Long frames are clamped to a row of upright supports on a moving table. This part is one support. Datum: middle of its foot, at its front face.

- Stands on a steel saddle 80 mm deep with M10 threads at x = ±70 and ±340 and, under the two end supports, a 10 mm dowel at x = 0, all 45 mm behind the front face.
- Clamps with 30 mm shanks go through it, at steps of 100 mm or less across.
- A sheet duct sits on top: M5 screws at x = ±104, 27 and 63 mm behind the front face.
- Strips 80 mm wide join neighbouring supports along one sloping upper corner.
- Square tubes of 20 mm run along both sides of the row, their middles 110, 310 and 510 mm up. A 50 x 30 mm tube lies from web to web, 664 mm up and 310 mm from the middle, on the strips' side. Tubes and strips are welded to the supports.
- Two supports may carry the whole 300 kg: 1.5 kN each.
- Room: 900 mm wide, 750 mm high.
- 108 a year.

A flat plate of this size would flutter, and a welded frame would leave few places for clamps. A folded sheet gives both stiffness and area: 5 mm S235, 830 mm wide and 690 mm high, with an 80 mm flange along each of its six edges. The bottom flange covers the saddle, the two upright ones take the square tubes, the top one takes the duct and one of the two sloping ones takes the strips.

Fifty holes of 32 mm lie in six staggered rows at 80 mm steps. At least 41 mm of steel stays between neighbours, plenty for 1.5 kN.

The laser cuts outline and perforations in one go. Each flange stops 2 mm short of the web's corners, so neighbours can be folded without meeting. The foot's 13 mm holes give the M10 screws play, and the dowels in the two end supports set the position.

The part in build123d (millimetres):

```python
"""Rib. A perforated web with a flange folded back along each edge. y points up, and z back from the front face."""

import math
from build123d import *

def both(size):
    return (-size, size)


def row(count, pitch):
    return [(k - (count - 1) / 2) * pitch for k in range(count)]


def grid(xs, ys):
    return [(x, y) for x in xs for y in ys]


RIB_W, RIB_H, RIB_CORNER, RIB_FLANGE, RIB_T, RIB_BEND = 830, 690, 70, 80, 5, 6
RIB_HOLE, RIB_HOLE_PITCH = 32, 80
RIB_ROWS = ((150, 8), (212, 9), (274, 8), (380, 8), (442, 9), (504, 8))  # from the top, count
RIB_BOLTS, RIB_BOLT_Y = (-340, -70, 70, 340), 45
RIB_BOLT_HOLE, RIB_DOWEL = 13, (10, 20)  # drilled after welding; the end ribs are reamed together with their saddles
DUCT_SCREW_X = 104
DUCT_SCREW_END = 18


def side_holes(plane, points, d, depth):
    with Locations(*[plane.location * Pos(x, y) for x, y in points]):
        Hole(d / 2, depth)


def gable(w, h, corner, bottom=0, inset=0):
    """An upright oblong with its top corners cut at 45 degrees, drawn clockwise."""
    side, top, cut = w / 2 - inset, h - inset, corner - inset * (2 - math.sqrt(2))
    return [(-side, bottom), (-side, top - cut), (cut - side, top), (side - cut, top), (side, top - cut), (side, bottom)]


RIB_WEB = gable(RIB_W, RIB_H, RIB_CORNER, RIB_BEND + RIB_T, RIB_BEND + RIB_T)[::-1]  # the flat between the bends, anticlockwise
RIB_HOLES = [(x, RIB_H - down) for down, count in RIB_ROWS for x in row(count, RIB_HOLE_PITCH)]
RIB_TAPS = grid(both(DUCT_SCREW_X), [RIB_BOLT_Y + s for s in both(DUCT_SCREW_END)])
RIB_GAP = 2  # between a flange's end and the corner

with BuildPart() as part:
    with BuildSketch():
        Polygon(*RIB_WEB, align=None)
        with Locations(*RIB_HOLES):
            Circle(RIB_HOLE / 2, mode=Mode.SUBTRACT)
    extrude(amount=RIB_T)
    outer = RIB_BEND + RIB_T
    for a, b in zip(RIB_WEB, RIB_WEB[1:] + RIB_WEB[:1]):
        edge = Vector(*b) - Vector(*a)
        way = edge.normalized()
        with BuildSketch(Plane(Vector(*a) + way * RIB_GAP, x_dir=(way.Y, -way.X, 0), z_dir=-way)):
            with Locations((0, outer)):
                Circle(outer)
                Circle(RIB_BEND, mode=Mode.SUBTRACT)
            Rectangle(outer, outer, align=(Align.MIN, Align.MIN), mode=Mode.INTERSECT)
            with Locations((RIB_BEND, outer)):
                Rectangle(RIB_T, RIB_FLANGE - outer, align=(Align.MIN, Align.MIN))
        extrude(amount=2 * RIB_GAP - edge.length)
    side_holes(Plane.XZ, grid(RIB_BOLTS, [RIB_BOLT_Y]), RIB_BOLT_HOLE, RIB_T)
    side_holes(Plane.XZ, [(0, RIB_BOLT_Y)], RIB_DOWEL[0], RIB_T)
    side_holes(Plane.XZ.offset(-RIB_H), RIB_TAPS, 5, RIB_T)

result = part.part
```
